Job: the magnet body of a spring-applied holding brake, 50 mm class, inside a servo motor. It houses springs and coil, and pulls the armature off when the coil is fed.

Datum is the face toward the armature; depth runs rearward, 18.5 mm to the housing's floor.

- Armature: 50 mm across, 0.12 mm away, pushed off with 158 N by six springs, 4 mm outside and 12.12 long as fitted, on radius 11.15.
- Coil on a bobbin 28.8 inside, 40.6 outside, 15.2 long; its wires leave outward at 300°, to a connector 5.4 wide that reaches 5.5 deep.
- Shaft: 14.5 mm, turning.
- Housing: 50 mm register over the last 1.5 mm; three M2.5 screws pass through at radius 22.7 (30, 150, 270°); 2 mm dowel at 240°, 3.5 deep.
- Brake plate: three M2.5 screws from the front, same radius (90, 210, 330°).

Holding 158 N takes 0.29 mWb. 100,000 a year.

Flux and springs share this part, so it is soft C10C steel, cold-forged with its coil groove and skimmed on its faces.

The groove runs from radius 14.3 to 20.4 and is 15.8 mm deep, which sinks the bobbin 0.3 mm below the pole face with 0.3 mm free behind it. At 15.6 mm, the 0.5 mm radius at the groove's floor would cut 0.07 mm into the bobbin's square outer edge and hold the bobbin 0.1 mm high; the further 0.2 mm leaves 0.1 mm between edge and radius, measured along the depth. The floor behind it is 2.7 mm: 0.29 mWb over 2π x 14.3 x 2.7 = 243 mm² is 1.2 T, short of saturation.

The springs stand in 4.2 mm pockets, 12 mm deep, in the middle of the inner pole, with 1.05 mm of steel on either side. The pocket's depth plus the gap gives the fitted length. A 16 mm bore clears the shaft by 0.75 mm.

The rear 9 mm is 49.95 mm across for the register; ahead of it the rim drops to 49.6 mm. A slot 5.5 mm wide and deep takes the connector and lets the coil's wires out. Clearance and tapped holes alternate round the outer pole.

The model, in CadQuery:

```python
"""Brake yoke."""

import math
import cadquery as cq

EDGE_BREAK = 0.3
THREAD = {2: (0.4, 1.6, 2.4), 2.5: (0.45, 2.05, 2.9), 3: (0.5, 2.5, 3.4)}
YOKE_TAP = 9
BRAKE_D = 50
YOKE_L, YOKE_BORE, GROOVE_IN, GROOVE_OUT, GROOVE_DEEP, GROOVE_R = 18.5, 16, 14.3, 20.4, 15.8, 0.5  # so deep that the bobbin's square edges clear the floor's radius
YOKE_RIM_D, YOKE_SEAT_L = 49.6, 9
BRAKE_SCREW_R = 22.7
BRAKE_SCREW_ANGLES = (30, 150, 270)
BRAKE_SCREW_HOLE = 2.7
PLATE_SCREW_ANGLES = (90, 210, 330)
BRAKE_DOWEL, BRAKE_DOWEL_ANGLE, BRAKE_DOWEL_IN = (2, 6), 240, 3.5
SPRINGS, SPRING_R, SPRING_POCKET, SPRING_DEEP = 6, 11.15, 4.2, 12
BRAKE_SOCKET_ANGLE = 300
WIRE_SLOT_W = 5.5
WIRE_SLOT_DEEP = 5.5
REGISTER_PLAY = 0.05


def tan(degrees):
    return math.tan(math.radians(degrees))


def polar(radius, degrees):
    return radius * math.cos(math.radians(degrees)), radius * math.sin(math.radians(degrees))


def circle_of(radius, angles):
    return [polar(radius, angle) for angle in angles]


def ring_profile(bore, outside, length, edge=EDGE_BREAK):
    """Half section of a ring with its four edges broken."""
    a, b = bore / 2, outside / 2
    return [(a + edge, 0), (b - edge, 0), (b, edge), (b, length - edge), (b - edge, length), (a + edge, length), (a, length - edge), (a, edge)]


def drilled_depth(size, thread):
    """The tap drill runs one and a half pitches past the thread."""
    return thread + 1.5 * THREAD[size][0]


def tapped_hole(size, thread):
    """Half section of a blind tapped hole that runs up from its mouth at z = 0."""
    core, floor = THREAD[size][1] / 2, drilled_depth(size, thread)
    return [(0, 0), (size / 2, 0), (size / 2, thread), (core, thread), (core, floor), (0, floor + core * tan(20))]


def solid_of(points):
    """Points (radius, z) revolved about Z."""
    return cq.Workplane("XZ").polyline(points).close().revolve(360, (0, 0, 0), (0, 1, 0))


BRAKE_SCREW_POINTS = circle_of(BRAKE_SCREW_R, BRAKE_SCREW_ANGLES)
BRAKE_DOWEL_POINT = polar(BRAKE_SCREW_R, BRAKE_DOWEL_ANGLE)
SPRING_POINTS = circle_of(SPRING_R, range(0, 360, 360 // SPRINGS))
PLATE_SCREW_POINTS = circle_of(BRAKE_SCREW_R, PLATE_SCREW_ANGLES)


coil_groove = (
    cq.Workplane("XY")
    .circle(GROOVE_OUT)
    .circle(GROOVE_IN)
    .extrude(GROOVE_DEEP)
    .faces(">Z")
    .edges()
    .fillet(GROOVE_R)
)
wire_slot = (
    cq.Workplane("XY")
    .transformed(rotate=(0, 0, BRAKE_SOCKET_ANGLE))
    .center(GROOVE_OUT + 3, 0)
    .rect(8, WIRE_SLOT_W)
    .extrude(WIRE_SLOT_DEEP)
)
spring_pockets = cq.Workplane("XY").pushPoints(SPRING_POINTS).circle(SPRING_POCKET / 2).extrude(SPRING_DEEP)
screw_holes = cq.Workplane("XY").pushPoints(BRAKE_SCREW_POINTS).circle(BRAKE_SCREW_HOLE / 2).extrude(YOKE_L)
dowel_hole = (
    cq.Workplane("XY", origin=(*BRAKE_DOWEL_POINT, YOKE_L))
    .circle(BRAKE_DOWEL[0] / 2)
    .extrude(-(BRAKE_DOWEL_IN + 0.5))
)

# its seat in the housing's register
seat = solid_of(ring_profile(2 * GROOVE_OUT, BRAKE_D - REGISTER_PLAY, YOKE_SEAT_L)).translate((0, 0, YOKE_L - YOKE_SEAT_L))

yoke = (
    solid_of(ring_profile(YOKE_BORE, YOKE_RIM_D, YOKE_L))
    .union(seat)
    .cut(coil_groove)
    .cut(wire_slot)
    .cut(spring_pockets)
    .cut(screw_holes)
)
for x, y in PLATE_SCREW_POINTS:
    yoke = yoke.cut(solid_of(tapped_hole(2.5, YOKE_TAP)).translate((x, y, 0)))
yoke = yoke.cut(dowel_hole)

result = yoke
```
